A drone's spray boom has two halves that swing back for transport; this is the hinge end of one half. Datum: the upright hinge axis, x along the spread boom. The hinge screw has a 6 mm shoulder. Brass washers, 12 mm outside, bear above and below; the upper one lies 5 mm over the boom's axis. Inboard, a flat upright face 30 mm wide stands at x = −6.5, centred on the axis. It must stop the boom when spread and again after 60° aft. The boom is a 12 x 1 mm tube that starts at x = 16, with an upright 3.2 mm hole at x = 28, and ends at x = 761. Someone may push its end forward with 20 N. Left and right halves should share one part. Spray runs over it. 200 a year.

The push at the boom's end decides the strength: 20 N over 745 mm is 15 N m at the tube's mouth. A spigot inside the tube can only be 9.7 mm thick, which gives 166 MPa. I therefore mill the part from 7075 flat bar and anodise it.

The spigot is 22 mm long. Its bolt hole is upright, on the neutral axis of that bending, and costs little strength.

Both stops are part of the outline. On the front side a heel reaches 15 mm from the hinge and lies flat on the fixed face when the boom is spread; the same push loads it with about 1 kN. On the rear side a slanted flank meets that face after 60°. A rounded corner between them lets the part turn past.

The body is 10 mm thick and the same above and below the boom's axis, so turned over it fits the other half. The hinge hole is 6.1 mm.

CAD program (build123d, mm):

```python
"""Hinge end of a boom half. Its heel meets the fixed face when the boom is spread, and its flank when it is folded."""

import math
from build123d import *

def cos(angle):
    return math.cos(math.radians(angle))


def tan(angle):
    return math.tan(math.radians(angle))


SPIGOT_PLAY = 0.3
SPIGOT_LEAD_IN = 0.6
CROSS_HOLE = 3.2
WING_FOLD = 60
BOOM_D, BOOM_WALL = 12, 1
WING_ROOT_R, WING_ROOT_LENGTH, WING_ROOT_THICK, WING_HEEL, WING_FLANK = 6.5, 16, 10, 15, 7
WING_SPIGOT, WING_BOLT_X, WING_HOLE = 22, 28, 6.1
X = Vector(1, 0, 0)
Z = Vector(0, 0, 1)
ON_BASE = (Align.CENTER, Align.CENTER, Align.MIN)


def rod(start, way, d, length, mode=Mode.ADD):
    with Locations(Plane(start, z_dir=way)):
        Cylinder(d / 2, length, align=ON_BASE, mode=mode)


def bore(start, way, d, depth):
    rod(start, way, d, depth, Mode.SUBTRACT)


def outline(points, radii=None):
    """A closed sketch through points; radii rounds the corners of those indices."""
    with BuildSketch() as sketch:
        with BuildLine():
            Polyline(*points, close=True)
        make_face()
        for index, radius in (radii or {}).items():
            fillet(sketch.vertices().sort_by_distance((*points[index], 0))[0], radius)
    return sketch.sketch


r, flare = WING_ROOT_R, 90 - WING_FOLD
flank = lambda x: -r / cos(flare) - x * tan(flare)
with BuildPart() as piece:
    plan = outline([(-r, flank(-r)), (WING_FLANK, flank(WING_FLANK)), (WING_ROOT_LENGTH, -r), (WING_ROOT_LENGTH, r), (0, WING_HEEL), (-r, WING_HEEL)], {0: r + 0.3, 1: 2, 4: 5})
    extrude(plan, amount=WING_ROOT_THICK / 2, both=True)
    rod((WING_ROOT_LENGTH, 0, 0), X, BOOM_D - 2 * BOOM_WALL - SPIGOT_PLAY, WING_SPIGOT)
    chamfer(piece.faces().sort_by(Axis.X)[-1].edges(), SPIGOT_LEAD_IN)
    Hole(WING_HOLE / 2)
    bore((WING_BOLT_X, 0, BOOM_D), -Z, CROSS_HOLE, 2 * BOOM_D)

result = piece.part
```
